An underwater vehicle is driven ahead by two ducted propellers side by side. They must turn in opposite directions so that their torques cancel. This is the starboard one: seen from astern, it drives ahead when turning anticlockwise.

It must give 98 N at about 1,650 rpm and 1.3 N m; the motor can reach 2.4 N m for short times. The duct's bore is 150 mm.

Datum: the shaft's shoulder washer, against which the hub rests. The shaft is 10 mm in diameter. A 3 mm cross pin, 20 mm long, lies with its axis 3 mm aft of the datum. A washer and an M8 locknut clamp the hub at 26 mm. The fairing ahead of the hub ends at 34 mm diameter. Sea water with sand and weed; the customer should be able to change it on deck. 20 a year.

Opposite rotation calls for a left-hand screw. Three blades reach 146 mm, which leaves 2 mm to the duct all round.

The pitch is 120 mm, so at 1,650 rpm the blades advance 3.3 m/s. They widen outward to about 60 mm, since a ducted blade can carry load right to its tip, and thin from about 5.5 mm at the hub to about 2.4 mm. A third of the thrust, 33 N acting at 50 mm radius, gives roughly 17 MPa at the root.

The hub continues the 34 mm fairing and tapers to 30 mm. Its 10.2 mm bore slips over the shaft, and a 3.3 mm slot in its front face drops over the pin. At 2.4 N m the pin presses on the slot with about 11 MPa.

Sintered PA12 suits it: the twisted blades need no mould, and the plastic does not corrode.

The part in FreeCAD (millimetres):

```python
"""Left propeller. z runs aft along the shaft; the datum, where the hub rests on the shoulder washer, is at z = 42."""

import math
import FreeCAD as App
import Part
from FreeCAD import Vector

CONE_TIP_D = 34
HUB_Z = 42
HUB_LENGTH = 26
HUB_SEAT_D = 10
PIN_Z = 45
PROPELLER_D, PROPELLER_PITCH, BLADE_Z, BLADE_EDGE = 146, 120, 55, 1.2
BLADE = [(9, 22, 6), (25, 34, 5), (42, 46, 4), (60, 56, 3), (75, 60, 2.4)]  # radius, chord, thickness

ORIGIN, AXIS = Vector(0, 0, 0), Vector(0, 0, 1)


def blade_section(radius, chord, thickness):
    """The blade's outline at a radius, turned to the left-handed pitch."""
    y, z = chord / 2, BLADE_EDGE / 2
    a = Vector(radius, y, BLADE_Z + z)
    b = Vector(radius, -y, BLADE_Z + z)
    c = Vector(radius, -y, BLADE_Z - z)
    d = Vector(radius, y, BLADE_Z - z)
    wire = Part.Wire([
        Part.Arc(a, Vector(radius, 0, BLADE_Z + thickness / 2), b).toShape(),
        Part.LineSegment(b, c).toShape(),
        Part.Arc(c, Vector(radius, 0, BLADE_Z - thickness / 2), d).toShape(),
        Part.LineSegment(d, a).toShape(),
    ])
    pitch_angle = math.degrees(math.atan(PROPELLER_PITCH / (2 * math.pi * radius)))
    wire.rotate(Vector(radius, 0, BLADE_Z), Vector(1, 0, 0), -pitch_angle)
    return wire


def make_propeller():
    blade = Part.makeLoft([blade_section(*section) for section in BLADE], True, False, False, 8)
    disc = Part.makeCylinder(PROPELLER_D / 2, 4 * BLADE_Z, Vector(0, 0, -2 * BLADE_Z))
    disc.rotate(ORIGIN, AXIS, 180)  # keeps the seam off the blade's tip
    blade = blade.common(disc)

    hub = Part.makeCone(CONE_TIP_D / 2, (CONE_TIP_D - 4) / 2, HUB_LENGTH, Vector(0, 0, HUB_Z))
    rim = [e for e in hub.Edges if e.CenterOfMass.z > HUB_Z + HUB_LENGTH - 0.01]
    hub = hub.makeFillet(2, rim)
    propeller = hub.multiFuse([blade.rotated(ORIGIN, AXIS, angle) for angle in (0, 120, 240)]).removeSplitter()

    bore = Part.makeCylinder((HUB_SEAT_D + 0.2) / 2, HUB_LENGTH, Vector(0, 0, HUB_Z))
    lead_in = Part.makeCone((HUB_SEAT_D + 0.8) / 2, (HUB_SEAT_D + 0.2) / 2, 0.3, Vector(0, 0, HUB_Z))
    propeller = propeller.cut(bore).cut(lead_in)
    slot = Part.makeBox(21, 3.3, PIN_Z - HUB_Z + 2, Vector(-21 / 2, -3.3 / 2, HUB_Z))  # the drive pin's slot
    return propeller.cut(slot).removeSplitter()


result = make_propeller()
Part.show(result)
```
